Where two aprons meet a leg at the top of a stool's base, a hidden block has to keep the glued joints shut when the stool is racked.

Plan sizes are from the stool's centre lines, at 650 mm above the floor; the base ends at 670.
- The aprons stand at right angles, inner faces 135 mm out, each leaning 4° inward at the top. They are 20 mm thick.
- Each apron has two 2.8 mm pilot holes, 16.5 deep and square to its face, 85 mm along from its middle, at about 636 and 656 mm.
- The leg's rounded inner edge stands on the diagonal, 180 mm from the centre, and leans 5.6°. It has a 3.6 mm pilot hole, 25 deep, at 642 mm, square to the edge.
- The swivel sweeps a radius of 133 mm.
- Racking: 66 Nm at each apron joint.
- Four per stool, so 2,000 a year.

The block bridges the corner at 45°, with its mitred ends flat on both aprons and its back 2 mm short of the leg's edge. It is beech, sawn from offcuts of the 38 mm square leg stock, with 2 mm planed off the back. At 36 mm deep its front stays about 140 mm from the centre, clear of the swivel, and each end bears along 51 mm of apron.

The ends are glued, and two 4 × 30 screws hold each one. Their heads sit in counterbores square to the apron, with 14 mm of block beneath them, so 16 mm of thread enters the 20 mm apron without coming through.

A fifth screw, 5 × 60, runs through the middle from a countersink in the front face and takes 22 mm of hold in the leg. It draws the leg toward both aprons at once, and needs the 2 mm gap to do so. At the stock's full 38 mm the block's back would touch the leg, so the screw would only clamp the two together, and a block slightly too deep would hold its own ends off the aprons.

The aprons lean, but the block leans with the leg, so the mitres are not compound: each is a plain 45° cut, square to the stock's top face. All five holes are drilled in a jig.

The part in FreeCAD (millimetres):

```python
"""Corner block. Glued and screwed to two aprons; its middle screw ties the leg to them.

Drawn about the middle of its stock, not from the stool's centre and the floor: +Y points to the leg, and +Z runs up along the leg's lean.
"""

from math import atan, cos, degrees, radians, sqrt, tan
import FreeCAD as App
import Part
from FreeCAD import Vector

SCREW_D = 4
SCREW_CLEAR = 4.5
LONG_SCREW_D = 5
LONG_CLEAR = 5.5
HEAD_ROOM = 1
BASE_H, BASE_TOP, SPLAY = 670, 325, 4
LEG, LEG_R = 38, 4
RAIL_T = 20
APRON_H = 45
TENON_DROP = 6
BLOCK_Z, BLOCK_SEAT, BLOCK_SCREW_X, BLOCK_PITCH = 650, 14, 85, 20  # corner blocks of leg stock; the wood under a screw's head
LEG_GAP = 2  # between the block's back and the leg, so that the middle screw can draw the leg in
SLOPE = tan(radians(SPLAY))
LEG_TILT = degrees(atan(sqrt(2) * SLOPE))  # along the diagonal
APRON_Z = BASE_H - (APRON_H + RAIL_T * SLOPE) / 2
BORE_RIM = HEAD_ROOM / tan(radians(118 / 2))  # the point of the counterbore's drill runs out at the head's rim


def four(x, y):
    return [(x, y), (-x, y), (-x, -y), (x, -y)]


def shifted(x, y, z):
    return App.Placement(Vector(x, y, z), App.Rotation())


def turned(axis, angle):
    return App.Placement(Vector(0, 0, 0), App.Rotation(Vector(*axis), angle))


def spread(z):
    """From the middle of the stool to a leg's axis, along X or Y, at height z."""
    return (BASE_TOP - LEG) / 2 + (BASE_H - z) * SLOPE


def screw_hole(d, clear, through):
    """The room of a countersunk screw whose head is at the origin, open toward +Z."""
    points = [(0, 3 * d), (0, -through), (clear / 2, -through), (clear / 2, clear / 2 - d), (d, 0), (d + HEAD_ROOM, BORE_RIM), (d + HEAD_ROOM, 3 * d), (0, 3 * d)]
    profile = Part.Face(Part.makePolygon([Vector(x, 0, z) for x, z in points]))
    return profile.revolve(Vector(0, 0, 0), Vector(0, 0, 1), 360)


def rail_place(turn, z):
    """A rail's place in the front of the base, turned to another side; its +Y faces inward."""
    return turned((0, 0, 1), turn) * shifted(0, -spread(z), z) * turned((1, 0, 0), -SPLAY)


def leg_place(hand):
    return shifted(hand * spread(0), spread(0), 0) * turned((1, -hand, 0), LEG_TILT)


def block_place(hand):
    """In a leg's frame, the middle of the corner block's stock, whose back (+Y) would touch the leg's inner edge if it weren't planed."""
    edge = sqrt(2) * (LEG / 2 - LEG_R) + LEG_R
    return shifted(0, 0, BLOCK_Z / cos(radians(LEG_TILT))) * turned((0, 0, 1), -45 * hand) * shifted(0, -edge - LEG / 2, 0)


BLOCK_PLACE = leg_place(1) * block_place(1)
BLOCK_APRONS = [BLOCK_PLACE.inverse() * rail_place(turn, APRON_Z) for turn in (180, 90)]
BLOCK_ENDS = [apron * shifted(0, RAIL_T / 2, 0) * turned((1, 0, 0), 90) for apron in BLOCK_APRONS]
BLOCK_SCREWS = [
    apron * shifted(x, RAIL_T / 2 + BLOCK_SEAT, z) * turned((1, 0, 0), -90)
    for apron, side in zip(BLOCK_APRONS, (-1, 1))
    for x, z in four(BLOCK_SCREW_X, BLOCK_PITCH / 2)
    if side * x > 0
]

part = Part.makeBox(4 * LEG, LEG, LEG, Vector(-2 * LEG, -LEG / 2, -LEG / 2))
part = part.makeFillet(LEG_R, [edge for edge in part.Edges if edge.Length > 2 * LEG])

# the back is planed to clear the leg
part = part.cut(Part.makeBox(2 * BASE_H, LEG, 2 * BASE_H, Vector(-BASE_H, LEG / 2 - LEG_GAP, -BASE_H)))

# the ends bear on the aprons
for end in BLOCK_ENDS:
    waste = Part.makeBox(2 * BASE_H, 2 * BASE_H, BASE_H, Vector(-BASE_H, -BASE_H, 0))
    waste.Placement = end
    part = part.cut(waste)

room = screw_hole(SCREW_D, SCREW_CLEAR, BLOCK_SEAT)
for screw in BLOCK_SCREWS:
    hole = room.copy()
    hole.Placement = screw
    part = part.cut(hole)

# the screw into the leg
head = Vector(0, -LEG / 2, -TENON_DROP)
part = part.cut(Part.makeCylinder(LONG_CLEAR / 2, LEG, head, Vector(0, 1, 0)))
part = part.cut(Part.makeCone(LONG_SCREW_D, 0, LONG_SCREW_D, head, Vector(0, 1, 0)))

result = part.removeSplitter()
Part.show(result)
```
